- Job: body of a 13 g flapping robot. It holds two motors, two wing shafts and a circuit board.
- Datum: middle of the top face; x along the wings, y to the rear, depths downward.
- Four bearings, 3 mm outside and 1 mm wide, at x = ±19.05. Outer faces at depths 0 and 30. Only their outer rings may be touched.
- Two motors, 6 mm across and 21 long, at x = ±7.5, faces at depth 8. They enter from below, each with a 3 mm flat lead standing out in front.
- Wheels of 21.3 mm on the bearing axes, at depths 6.2 to 7.4, mesh with 2.9 mm pinions on the motors. Centres 11.55 ±0.025.
- Two spring legs of 0.6 mm wire along x, at y = 2.7 and depth 13.65, reaching in to x = ±10.45. Each brings ±16.7 N·mm.
- Board 1.2 mm thick and 35 wide, hanging at y = 0 from depth 30.
- 5 a year, as light as possible.

Five a year and an open, many-sided shape point to resin printing. A print can't hold the gear centres, so the motor and bearing seats are cut afterwards.

A 2 mm top plate and deck carry the bearings. Seats of 3.02 mm are cut from outside to a 2.5 mm shoulder, which touches only the outer ring.

Between them, a cradle grips each motor with about 1 mm of wall. Above it the frame shrinks to four posts, 1.6 mm wide, so that the wheels reach the pinions. The posts stand in to 5 mm, and the motor's face stops on them. Open slots in the deck let the leads ride up with the motors.

Each spring leg enters a 2.8 mm nub, in a hole 4.5 mm deep. Bending there is 16.7 / 2.15 = 8 MPa.

Two forks under the deck take the board with 0.3 mm of play for glue. Windows in the plates and a narrow waist between the motors save weight.

CAD program (FreeCAD, mm):

```python
"""Frame."""

import FreeCAD as App
import Part
from FreeCAD import Vector
from math import acos, asin, cos, degrees, radians, sin

SHAFT_X = 38.1 / 2
GLUE_PLAY = 0.05
SEAT_PLAY = 0.02                        # glue line where a seat also centres
MODULE = 0.3
PINION_TEETH, GEAR_TEETH = 7, 70
MOTOR_X = SHAFT_X - MODULE * (PINION_TEETH + GEAR_TEETH) / 2
MOTOR_D = 6
MOTOR_AT = 8
LEAD_W = 3
BEARING_D = 3
BEARING_W = 1
FRAME_H, FRAME_DEPTH, PLATE_T = 30, 8.2, 2
END_D = 4.6
EDGE_R = 0.4
CENTRE_WINDOW = (7, 5.8)
WAIST_W, WAIST_R, WAIST_WINDOW = 6.2, 1.5, (7, 4)    # cradle and deck, between the motors
SIDE_WINDOW = (11.6, 16.6, 4.4, 2.4)    # from x, to x, wide, narrow
SHOULDER_D = 2.5                        # bears on the outer ring only
MOTOR_SEAT_D, BEARING_SEAT_D = MOTOR_D + SEAT_PLAY, BEARING_D + SEAT_PLAY
MOTOR_STOP_D = 5                        # the posts stand in to this, and the motor's face stops on them
LEAD_SLOT_W = LEAD_W + 0.4
SEAT_CHAMFER = 0.2
POST_X, POST_W, POST_R = 7.3, 1.6, 1.4
CRADLE_AT, CRADLE_H = 9, 6.4
CRADLE_SLOT = (17.4, 3)
LEG_X, LEG_T, LEG_W = 11.1, 1.1, 4
BRACE_AT, BRACE_FOOT_X, BRACE_T, BRACE_W = 21, 16, 1, 2
NUB_D, NUB_FROM_X, NUB_TIP_X = 2.8, 9, 14.8
NUB_HEAD_D, NUB_HEAD_L = 3.2, 1.8
FORK_X, FORK_L, FORK_H, FORK_WALL = 13.3, 5, 1.8, 1
FORK_PLAY = 0.3                         # takes the print's and the laminate's scatter
WIRE_D, COILS, COIL_PITCH = 0.6, 9, 0.65
COIL_R = 2.7
SPRING_AT = 7.8                         # depth of the upper leg
SPRING_H = COILS * COIL_PITCH
LEG_HOLE_D, LEG_HOLE_L = WIRE_D + GLUE_PLAY, 4.5     # in the frame's nub
BOARD_T = 1.2
X, Y, Z = Vector(1, 0, 0), Vector(0, 1, 0), Vector(0, 0, 1)


def polar(r, angle):
    return Vector(r * cos(radians(angle)), r * sin(radians(angle)), 0)


def fillet_upright(prism, r):
    """Rounds the vertical edges of a prism."""
    height = prism.BoundBox.ZLength
    return prism.makeFillet(r, [e for e in prism.Edges if e.BoundBox.ZLength > height / 2])


def rounded_box(length, width, height, r, at=Vector(0, 0, 0)):
    """Box with rounded vertical edges, standing on the centre of its base."""
    box = Part.makeBox(length, width, height, Vector(-length / 2, -width / 2, 0))
    return fillet_upright(box, r).translated(at)


def countersunk(r, depth, at, direction):
    """Cutter for a hole with a chamfered mouth."""
    hole = Part.makeCylinder(r, depth, at, direction)
    return hole.fuse(Part.makeCone(r + SEAT_CHAMFER, r, SEAT_CHAMFER, at, direction))


def symmetric_face(upper, end_x):
    """Face from the lines and arcs of its upper right quarter, listed from the end arc inwards."""
    lower = [[Vector(p.x, -p.y, 0) for p in reversed(s)] for s in reversed(upper)]
    side = [upper[-1][-1] * -1, lower[0][0]]
    end = [lower[-1][-1], Vector(end_x, 0, 0), upper[0][0]]
    half = [side] + lower + [end] + upper
    turned = [[p * -1 for p in s] for s in half]
    edges = [Part.makeLine(*s) if len(s) == 2 else Part.Arc(*s).toShape() for s in half + turned]
    return Part.Face(Part.Wire(edges))


def waist_blend(depth):
    """Arc from a motor's ring into the waist, and the angle at which it leaves the ring."""
    reach = depth / 2 + WAIST_R
    angle = 180 - degrees(asin((WAIST_W / 2 + WAIST_R) / reach))
    centre = Vector(MOTOR_X, 0, 0) + polar(reach, angle)
    return [centre + polar(WAIST_R, t) for t in (angle - 180, (angle - 270) / 2, -90)], angle


def waisted(depth):
    """Two rings of that diameter round the motors, blended into the waist between them."""
    blend, angle = waist_blend(depth)
    return symmetric_face([blend], MOTOR_X + depth / 2)


def plate_outline(waist):
    """Top plate and deck: full width round the motors, tapering to the bearing eyes."""
    wide, narrow = FRAME_DEPTH / 2, END_D / 2
    lean = degrees(acos((wide - narrow) / (SHAFT_X - MOTOR_X)))
    motor = Vector(MOTOR_X, 0, 0)
    a, b = motor + polar(wide, lean), Vector(SHAFT_X, 0, 0) + polar(narrow, lean)
    blend, angle = waist_blend(FRAME_DEPTH) if waist else (None, 90)
    upper = [[b, a], [a, motor + polar(wide, (lean + angle) / 2), motor + polar(wide, angle)]]
    if waist:
        upper.append(blend)
    return symmetric_face(upper, SHAFT_X + narrow)


deck_at, cradle_under = FRAME_H - PLATE_T, CRADLE_AT + CRADLE_H
leg_at = SPRING_AT + SPRING_H
parts = []

# top plate and deck
for depth, waist in ((0, False), (deck_at, True)):
    plate = plate_outline(waist).extrude(Z * PLATE_T).translated(Vector(0, 0, -depth - PLATE_T))
    parts.append(plate.makeFillet(EDGE_R, [e for e in plate.Edges if e.BoundBox.ZLength < PLATE_T / 2]))

# motor cradle, and four posts that let the gears reach the pinions
cradle = waisted(FRAME_DEPTH - 0.1).extrude(Z * (cradle_under - PLATE_T + EDGE_R))
cradle = cradle.translated(Vector(0, 0, -cradle_under))
bay = 2 * POST_X - POST_W
opening = rounded_box(bay, CRADLE_AT - PLATE_T, 2 * FRAME_DEPTH, POST_R).rotated(Vector(0, 0, 0), X, 90)
for x in (-2 * POST_X, 0, 2 * POST_X):
    cradle = cradle.cut(opening.translated(Vector(x, FRAME_DEPTH, -(PLATE_T + CRADLE_AT) / 2)))
slot_r = CRADLE_SLOT[1] / 2
slot_x = CRADLE_SLOT[0] / 2 - slot_r
p1, p2 = Vector(-slot_x, 0, -slot_r), Vector(slot_x, 0, -slot_r)
p3, p4 = Vector(slot_x, 0, slot_r), Vector(-slot_x, 0, slot_r)
slot = Part.Face(Part.Wire([
    Part.makeLine(p1, p2),
    Part.Arc(p2, Vector(slot_x + slot_r, 0, 0), p3).toShape(),
    Part.makeLine(p3, p4),
    Part.Arc(p4, Vector(-slot_x - slot_r, 0, 0), p1).toShape(),
])).extrude(Y * (2 * FRAME_DEPTH))
cradle = cradle.cut(slot.translated(Vector(0, -FRAME_DEPTH, -CRADLE_AT - CRADLE_H / 2)))
for side in (-1, 1):
    x = side * (POST_X + POST_W / 2 + POST_R + bay / 2)
    cradle = cradle.cut(Part.makeBox(bay, FRAME_DEPTH, PLATE_T, Vector(x - bay / 2, -FRAME_DEPTH / 2, -PLATE_T)))
parts.append(cradle)

# legs and their braces
for side in (-1, 1):
    parts.append(rounded_box(LEG_T, LEG_W, deck_at - cradle_under + 2 * EDGE_R, EDGE_R,
                             Vector(side * LEG_X, 0, -deck_at - EDGE_R)))
    head, foot = Vector(side * LEG_X, 0, -BRACE_AT), Vector(side * BRACE_FOOT_X, 0, -deck_at - EDGE_R)
    brace = rounded_box(BRACE_T, BRACE_W, (foot - head).Length, EDGE_R)
    parts.append(brace.transformed(App.Placement(head, App.Rotation(Z, foot - head)).toMatrix()))

# headed nubs that hold the springs' lower legs
leg_holes = []
for side in (-1, 1):
    tip, inward = Vector(side * NUB_TIP_X, COIL_R, -leg_at), Vector(-side, 0, 0)
    nub = Part.makeCylinder(NUB_HEAD_D / 2, NUB_HEAD_L, tip, inward)
    nub = nub.makeFillet(1.5 * EDGE_R, [e for e in nub.Edges if isinstance(e.Curve, Part.Circle)])
    stem = Part.makeCylinder(NUB_D / 2, NUB_TIP_X - NUB_HEAD_L / 2 - NUB_FROM_X,
                             tip + inward * (NUB_HEAD_L / 2), inward)
    parts.append(nub.fuse(stem))
    leg_holes.append(countersunk(LEG_HOLE_D / 2, LEG_HOLE_L, tip, inward))

# forks for the board's top edge
gap = BOARD_T + FORK_PLAY
for side in (-1, 1):
    fork = rounded_box(FORK_L, gap + 2 * FORK_WALL, FORK_H, 2 * EDGE_R,
                       Vector(side * FORK_X, 0, -FRAME_H - FORK_H))
    parts.append(fork.cut(Part.makeBox(FORK_L, gap, FORK_H,
                                       Vector(side * FORK_X - FORK_L / 2, -gap / 2, -FRAME_H - FORK_H))))

frame = parts[0].multiFuse(parts[1:]).removeSplitter()
for hole in leg_holes:
    frame = frame.cut(hole)

# lightening windows
frame = frame.cut(rounded_box(*WAIST_WINDOW, FRAME_H, 2 * EDGE_R, Vector(0, 0, -FRAME_H)))
x0, x1, wide, narrow = SIDE_WINDOW
corners = [Vector(x0, -wide / 2, -PLATE_T), Vector(x1, -narrow / 2, -PLATE_T),
           Vector(x1, narrow / 2, -PLATE_T), Vector(x0, wide / 2, -PLATE_T)]
window = Part.Face(Part.makePolygon(corners + corners[:1])).extrude(Z * PLATE_T)
window = fillet_upright(window, 2 * EDGE_R)
frame = frame.cut(window)
frame = frame.cut(window.mirror(Vector(0, 0, 0), X))
frame = frame.cut(rounded_box(*CENTRE_WINDOW, PLATE_T, 2 * EDGE_R, Vector(0, 0, -PLATE_T)))

# the motors come up through the deck, each with its lead standing out through an open slot
for side in (-1, 1):
    x = side * MOTOR_X
    frame = frame.cut(countersunk(MOTOR_SEAT_D / 2, FRAME_H - MOTOR_AT, Vector(x, 0, -FRAME_H), Z))
    frame = frame.cut(Part.makeCylinder(MOTOR_STOP_D / 2, FRAME_H + 2, Vector(x, 0, -FRAME_H - 1)))
    frame = frame.cut(Part.makeBox(LEAD_SLOT_W, FRAME_DEPTH, PLATE_T,
                                   Vector(x - LEAD_SLOT_W / 2, -FRAME_DEPTH, -FRAME_H)))

# bearing seats, cut from outside to a square shoulder
for z, inward in ((0, Z * -1), (-FRAME_H, Z)):
    for side in (-1, 1):
        at = Vector(side * SHAFT_X, 0, z)
        frame = frame.cut(countersunk(BEARING_SEAT_D / 2, BEARING_W, at, inward))
        frame = frame.cut(Part.makeCylinder(SHOULDER_D / 2, PLATE_T, at, inward))

result = frame.removeSplitter()
Part.show(result)
```
